- Output member of a planetary gear in an exoskeleton's hip drive: 12 N m at peak, 67 rpm at most, in grease.
- Datum: the gear's axis, z from the output side toward the motor.
- Three planets sit on radius 13.5, between z 25.5 and 33.5, and are 21.6 mm across the tips. They run on 4 mm pins with a 0.5 mm shim at each end.
- A separate plate at z = 34.1 holds the pins' far ends and must be tied to this part.
- The fixed ring gear's teeth reach in to radius 23.3, from z = 23.5 up.
- Below them the fixed housing is bored to radius 23.1, down to z = 21. There its shoulder reaches in to radius 19.
- A crossed roller bearing, 30 x 41 x 5, lies at z 14.5 to 19.5. A shoulder may touch its inner ring only up to radius 16.6.
- The output hub comes from below, with its flange's face at z = 12. A rim on that face, bored 30.03 mm, reaches up round the journal to the bearing's inner ring at z = 14.5. Six M3 screws on radius 12 draw it against that ring, and a 3 mm dowel on radius 10.8 backs them.
- The sun's 5 x 11 x 5 bearing sits inside, at z 19.3 to 24.3.
- 6,000 a year.

Two bearings and three pins have to run true to one axis. I turn the journal, the end face and the sun bearing's seat in one chucking, then mill the rest. 7075-T6 is light and strong enough for the threads.

The flange is 45 mm across, so it clears the ring gear's teeth by 0.8 mm and the housing's bore by 0.6 mm. Its underside clears the housing's shoulder by 0.5 mm. Each pin takes 12 N m / (3 x 13.5 mm) = 296 N, and is pressed 3.9 mm into the flange.

Three 7 mm posts tie on the far plate. They stand between the planets on radius 18.3, where they clear the tooth tips by 2.1 mm. If the plate takes half the torque, each post carries 109 N. Counted as a cantilever 9.2 mm long, it sees 109 N x 9.2 mm / 33.7 mm3 = 30 MPa in bending, far below the 500 MPa or so at which 7075-T6 yields.

The journal ends 0.15 mm short of the point where it would meet the hub. The screws therefore clamp the bearing's inner ring, and not the hub on the carrier. A thin lip above the sun bearing's seat stops that bearing.

CAD program (CadQuery, mm):

```python
"""Carrier."""

import math
import cadquery as cq

PRESS_FIT, LIGHT_FIT = 0.02, 0.01  # a pressed seat is so much under its size; the small bearings' seats less
JOURNAL_FIT = 0.005
LEAD_IN = 0.3
DOWEL_DEPTH = 4.5  # each dowel is pressed down to the step at the end of its reamed hole
OUT_BEARING, OUT_BEARING_Z = (30, 41, 5), 14.5
RING_LANDS = (16.6, 19)  # radii up to which a shoulder bears on its inner ring, and from which on its outer
RING_NIP = 0.15  # the carrier ends so far short of the hub's face, so that the hub's rim clamps even a ring 0.075 under width
SUN_BEARING, SUN_BEARING_Z = (5, 11, 5), 19.3  # 685
MODULE = 0.5
SUN_TEETH = 12
PLANET_TEETH = 42
PLANET_R = MODULE * (SUN_TEETH + PLANET_TEETH) / 2
PLANETS = (0, 120, 240)
CARRIER_R, CARRIER_Z, POST_R, POST_D = 22.5, (21.5, 24.9, 34.1), 18.3, 7  # flange's underside, its floor, top of the posts
PLANET_PIN_D = 4
PLANET_PIN_Z = (21, 37)
SHAFT_BORE, HUB_SCREW_R, HUB_THREAD, HUB_DOWEL = 15, 12, 6, (3, 8, 10.8)
HUB_Z = (7, 12)


def polar(radius, degrees):
    return radius * math.cos(math.radians(degrees)), radius * math.sin(math.radians(degrees))


OUT_BEARING_END = OUT_BEARING_Z + OUT_BEARING[2]
SUN_BEARING_END = SUN_BEARING_Z + SUN_BEARING[2]
CARRIER_END = HUB_Z[1] + RING_NIP


def dowel_hole(body, face, points, diameter, depth=DOWEL_DEPTH):
    """Lead-in, reamed seat, and the drilled hole beyond it, on whose step the pin stops."""
    body = body.copyWorkplane(face).pushPoints(points).cskHole(diameter, diameter + 2 * LEAD_IN, 90, depth)
    return body.copyWorkplane(face).pushPoints(points).hole(round(diameter - 0.2, 1), depth + 0.8)


JOURNAL_R, SUN_SEAT_R = (OUT_BEARING[0] + JOURNAL_FIT) / 2, (SUN_BEARING[1] - LIGHT_FIT) / 2
CARRIER_SECTION = [
    (SHAFT_BORE / 2, CARRIER_END + 0.3),
    (SHAFT_BORE / 2 + 0.3, CARRIER_END),
    (JOURNAL_R - 0.5, CARRIER_END),
    (JOURNAL_R, CARRIER_END + 0.5),
    (JOURNAL_R, OUT_BEARING_END),
    (RING_LANDS[0], OUT_BEARING_END),
    (RING_LANDS[0], CARRIER_Z[0]),
    (CARRIER_R, CARRIER_Z[0]),
    (CARRIER_R, CARRIER_Z[1]),
    (SUN_SEAT_R - 1, CARRIER_Z[1]),
    (SUN_SEAT_R - 1, SUN_BEARING_END),
    (SUN_SEAT_R, SUN_BEARING_END),
    (SUN_SEAT_R, SUN_BEARING_Z + 0.3),
    (SUN_SEAT_R + 0.3, SUN_BEARING_Z),
    (SHAFT_BORE / 2, SUN_BEARING_Z),
]
HUB_SCREWS, HUB_DOWEL_AT = [polar(HUB_SCREW_R, a) for a in range(30, 360, 60)], (HUB_DOWEL[2], 0)
POSTS = [polar(POST_R, a + 60) for a in PLANETS]
PINS = [polar(PLANET_R, a) for a in PLANETS]

floor = cq.Workplane("XY", origin=(0, 0, CARRIER_Z[1]))
post_tops = cq.Workplane("XY", origin=(0, 0, CARRIER_Z[2]))
hub_face = cq.Workplane(cq.Plane(origin=(0, 0, CARRIER_END), xDir=(1, 0, 0), normal=(0, 0, -1)))

carrier = cq.Workplane("XZ").polyline(CARRIER_SECTION).close().revolve(360, (0, 0, 0), (0, 1, 0))
carrier = carrier.union(floor.pushPoints(POSTS).circle(POST_D / 2).extrude(CARRIER_Z[2] - CARRIER_Z[1]))

# M2.5
carrier = carrier.copyWorkplane(post_tops).pushPoints(POSTS).hole(2.5, 6.5)
carrier = carrier.copyWorkplane(post_tops).pushPoints(POSTS).hole(2.05, 8)

carrier = dowel_hole(carrier, floor, PINS, PLANET_PIN_D - PRESS_FIT, CARRIER_Z[1] - PLANET_PIN_Z[0])

carrier = carrier.copyWorkplane(hub_face).pushPoints(HUB_SCREWS).hole(3, HUB_THREAD)
carrier = carrier.copyWorkplane(hub_face).pushPoints(HUB_SCREWS).hole(2.5, HUB_THREAD + 1)
carrier = dowel_hole(carrier, hub_face, [HUB_DOWEL_AT], HUB_DOWEL[0] - PRESS_FIT)

result = carrier
```
